A racing quadcopter has two propellers that turn anticlockwise seen from above. This brief covers that hand; 4,000 are needed a year, and pilots break them often, so they must be cheap.

- Disc: 3 inches. The next propeller's axis is 80 mm away.
- Duty: about 3.2 N of lift at 42,800 rpm, for no more than 18 mN m.
- Seat: a flat 10.4 mm across on the motor's bell, with a 1.47 mm stud standing 3.5 mm high and two M2 threads 5 mm apart. The M2 screws are 7 mm long, and 2 mm should enter the bell.
- Below the seat the bell slopes out to 14.4 mm diameter at 2.2 mm down. The blades must clear it.
- Blades strike grass and gates, and should bend before they shatter.

Cheap, frequent replacement means a moulding. PA6 is tough enough to bend in a strike and flows into thin blades. The edges keep a land of 0.4 mm where the mould parts, because finer ones don't fill.

Three blades reach 38 mm. Their angle falls from 28 degrees at 15 mm radius to 13 degrees at 30 mm, which is a pitch of roughly 2 inches. Lift and torque are still to be tested. A blade of about 0.26 g centred 20 mm out pulls 0.00026 × 0.020 × 4,482² = 104 N. Over some 13 mm² near the root that is 8 MPa, low for nylon.

The hub is 5 mm high, so a 7 mm screw enters the bell by 2 mm. It is a rounded triangle with a corner just ahead of each blade. Two pockets from below, 3.6 mm deep, thin the hub so it sinks less on cooling. The screw holes widen downward for release, and the 1.5 mm bore is straight.

CAD program (CadQuery, mm):

```python
"""Propeller CCW."""

import math
import cadquery as cq

M2_CLEAR = 2.2
BLADES, HUB_H, HUB_BORE, PROP_SCREWS, HUB_DRAFT, HUB_EDGE = 3, 5, 1.5, 5, 0.6, 1.2
HUB_FLAT, HUB_CORNER, HUB_LEAD = 4.9, 3.2, 8  # a rounded triangle, with a corner just ahead of each blade
HUB_POCKET = 3.6  # depth of two cored holes underneath
BLADE_TURN = 25  # from the line of the screws to the first blade
BLADE_EDGE = 0.4  # the land at both edges, where the mould parts; finer ones don't fill
BLADE_ROWS = [  # radius; leading edge y, z; trailing edge y, z; thickness; camber
    (2.8, 2.4, 4.1, -2.6, 1.1, 2, 0.3), (4.5, 2.8, 4.2, -3.2, 0.8, 2.5, 0.3), (6, 3.3, 4.8, -3.7, -0.6, 2.2, 0.4), (7.3, 3.7, 5.3, -4.0, -2.3, 1.6, 0.5),
    (8.8, 4.0, 5.6, -4.3, -3.1, 1.4, 0.5), (11.5, 4.3, 5.2, -4.7, -2.0, 1.3, 0.4), (15, 4.6, 4.4, -5.0, -0.7, 1.2, 0.3), (20, 4.7, 3.8, -4.8, 0.2, 1.1, 0.2),
    (25, 4.5, 3.3, -4.2, 0.8, 1, 0.2), (30, 4.0, 2.9, -3.4, 1.2, 0.9, 0.1), (34, 3.5, 2.5, -2.6, 1.3, 0.8, 0.1), (36.3, 2.8, 2.2, -2.1, 1.3, 0.7, 0.1),
    (37.9, 0.8, 1.7, -1.7, 1.3, 0.7, 0)]  # 2 inch pitch


def draft(height, angle):
    return height * math.tan(math.radians(angle))


def camber_point(station, along, hand, skin=0):
    """A point of a blade's section, from the leading edge (0) to the trailing edge (1); skin: 1 on its back, -1 on its face."""
    x, front_y, front_z, rear_y, rear_z, thick, camber = station
    belly = 4 * along * (1 - along)
    swell = 2.6 * abs(along) ** 0.5 * (1 - along)  # a round nose, thickest at a third of the chord, and a fine tail
    slope = (rear_z - front_z + 4 * camber * (1 - 2 * along)) / (rear_y - front_y)
    upright = (BLADE_EDGE + (thick - BLADE_EDGE) * swell) * math.hypot(1, slope)
    return cq.Vector(x, hand * (front_y + (rear_y - front_y) * along), front_z + (rear_z - front_z) * along + camber * belly + skin * upright / 2)


def blade_section(station, hand):
    steps = [k / 6 for k in range(7)]
    back, face = ([camber_point(station, s * (0.2 + 0.8 * s), hand, skin) for s in steps] for skin in (1, -1))
    return cq.Wire.assembleEdges([
        cq.Edge.makeSpline(back, parameters=steps),
        cq.Edge.makeLine(back[-1], face[-1]),
        cq.Edge.makeSpline(face[::-1], parameters=steps),
        cq.Edge.makeLine(face[0], back[0]),
    ])


def hub_outline(hand):
    turns = [math.radians(hand * (BLADE_TURN + HUB_LEAD) + 360 * k / BLADES) for k in range(BLADES)]
    corners = [(2 * HUB_FLAT * math.cos(turn), 2 * HUB_FLAT * math.sin(turn)) for turn in turns]
    return cq.Sketch().polygon([*corners, corners[0]]).vertices().fillet(HUB_CORNER)


def propeller_moulding(hand):
    blade = cq.Solid.makeLoft([blade_section(station, hand) for station in BLADE_ROWS])
    propeller = (
        cq.Workplane("XY")
        .placeSketch(hub_outline(hand))
        .extrude(HUB_H, taper=HUB_DRAFT)
        .faces(">Z")
        .edges()
        .fillet(HUB_EDGE)
    )
    for k in range(BLADES):
        turned = blade.rotate(cq.Vector(0, 0, 0), cq.Vector(0, 0, 1), hand * BLADE_TURN + 360 * k / BLADES)
        propeller = propeller.union(cq.Workplane(obj=turned))
    for start, depth in ((0, HUB_H), (90, HUB_POCKET)):
        core = cq.Solid.makeCone(M2_CLEAR / 2 + draft(depth, HUB_DRAFT), M2_CLEAR / 2, depth)
        cores = cq.Workplane("XY").polarArray(PROP_SCREWS / 2, start, 360, 2).eachpoint(lambda loc: core.moved(loc))
        propeller = propeller.cut(cores)
    return propeller


hand = 1

bore = cq.Workplane("XY").circle(HUB_BORE / 2).extrude(HUB_H)

result = propeller_moulding(hand).cut(bore)
```
